A rover's range finder needs an upright holder at the front of the deck. Heights are in mm from the deck's top, widths from the centre line.

- The sensor is a 50 × 25 board with two cans on its front, 16 in diameter and 22.4 apart, their axes at height 20.3. A connector 10 wide sits between them, from 6.5 above the axes upwards.
- A stretched rubber ring, its cord 1.65 thick, pulls the board forward against the holder with about 3 N. It must hook on at both ends, just outside the board, around height 17.8.
- The ring's lower strand lies between board and holder, 8.7 below the axes, and keeps them 1.45 apart there. The board must lean forward by about 5°.
- The deck is 4.5 thick, with a 5.0 × 5.05 mortise on the centre line.
- 4-40 screws come up at ±7.3 and reach height 6.6. Their nuts are 6.35 across flats and 2.4 thick.
- 5,000 a year, rebuilt often.

This is a profile job, laser-cut from 4.5 mm plywood.

The lean fixes the height. The board touches the holder's top edge and the ring's lower strand. A top edge at 27.5 mm puts these contacts 15.9 mm apart, and 1.45/15.9 gives 5.2°.

The cans sit in 16.6 mm seats. On the outer sides, horns curl over them, so the sensor cannot lift out and leaves only backwards. Between the seats the profile is open above a rounded hump, which makes room for the connector.

At each end a 6.4 mm high neck carries an ear 9.4 mm high. The ring lies in the 2.7 mm long neck, and the ear stops it slipping off.

A 4.7 mm tenon locates the foot. Beside it, two T-slots take the screws and hold the nuts in pockets 6.6 × 2.7 mm, so pupils tighten from below without a spanner. The slots end at 7.5 mm, 0.9 mm beyond the screw tips.

CAD program (OpenSCAD, mm):

```openscad
/*
Sensor cradle. Two open seats for the cans, an ear on each side for the O-ring, a tenon and two T-slots below.

Drawn lying flat: x from the centre line, y up from the deck's top (names ending in _Z are heights, too), thickness along z.
*/

$fn = 96;

PLY = 4.5;  // sanded birch plywood
HOLE_4 = 3.2;
CRADLE_W = 49;
CRADLE_H = 27.5;
CRADLE_R = 2.8;
CAN_PITCH = 22.4;
CAN_Z = 20.3;
SEAT_D = 16.6;
HORN_R = 3.5;
HORN_TIP_R = 2.2;
HUMP_R = 5.5;
EAR_Z = 17.8;
NECK_H = 6.4;
NECK_L = 2.7;
EAR_H = 9.4;
EAR_SPAN = 59;
EAR_R = 0.9;
TENON_W = 4.7;
TENON_L = 5.9;
TENON_R = 1;
T_PITCH = 14.6;
T_DEPTH = 7.5;
NUT_SLOT_Z = 2.7;
NUT_SLOT_W = 6.6;
NUT_SLOT_H = 2.7;

eps = 0.01;
edge = CRADLE_W / 2;
neck_end = edge + NECK_L;
hump_z = CAN_Z - sqrt(pow(SEAT_D / 2 + HUMP_R, 2) - pow(CAN_PITCH / 2, 2));

// centre of the horn's tip, whose arc touches the seat and the top edge
tip_z = CRADLE_H - HORN_TIP_R;
tip_x = CAN_PITCH / 2 + sqrt(pow(SEAT_D / 2 + HORN_TIP_R, 2) - pow(tip_z - CAN_Z, 2));

// The children and their mirror image across the centre line.
module both() {
    children();
    mirror([1, 0, 0]) children();
}

module blank() {
    hull() both() {
        translate([edge - CRADLE_R, CRADLE_R]) circle(CRADLE_R);
        translate([edge - HORN_R, CRADLE_H - HORN_R]) circle(HORN_R);
    }
}

// The opening's corners lie on the centres of the arcs, so that each arc runs smoothly into the next.
module body() {
    difference() {
        blank();
        both() translate([CAN_PITCH / 2, CAN_Z]) circle(d = SEAT_D);
        polygon([
            [0, hump_z],
            [CAN_PITCH / 2, CAN_Z],
            [tip_x, tip_z],
            [tip_x, CRADLE_H + eps],
            [-tip_x, CRADLE_H + eps],
            [-tip_x, tip_z],
            [-CAN_PITCH / 2, CAN_Z]
        ]);
    }
    translate([0, hump_z]) circle(HUMP_R);
    both() translate([tip_x, tip_z]) circle(HORN_TIP_R);
}

// An ear and its neck, with a strip that lies in the body for the neck's fillets to run into.
module ear() {
    strip = 1;
    offset(r = -EAR_R / 2) offset(delta = EAR_R / 2) {
        translate([edge - strip, EAR_Z - EAR_H / 2])
            square([strip, EAR_H]);
        translate([(edge + neck_end) / 2, EAR_Z])
            square([NECK_L + 2 * eps, NECK_H], center = true);
        translate([(neck_end + EAR_SPAN / 2) / 2, EAR_Z])
            offset(r = EAR_R)
                square([EAR_SPAN / 2 - neck_end - 2 * EAR_R, EAR_H - 2 * EAR_R], center = true);
    }
}

module tenon() {
    hull() {
        both() translate([TENON_W / 2 - TENON_R, TENON_R - TENON_L]) circle(TENON_R);
        translate([-TENON_W / 2, -TENON_R]) square([TENON_W, TENON_R + eps]);
    }
}

module t_slot() {
    translate([-HOLE_4 / 2, -eps]) square([HOLE_4, T_DEPTH + eps]);
    translate([-NUT_SLOT_W / 2, NUT_SLOT_Z]) square([NUT_SLOT_W, NUT_SLOT_H]);
}

module face() {
    difference() {
        union() {
            body();
            both() ear();
            tenon();
        }
        both() translate([T_PITCH / 2, 0]) t_slot();
    }
}

linear_extrude(height = PLY) face();
```
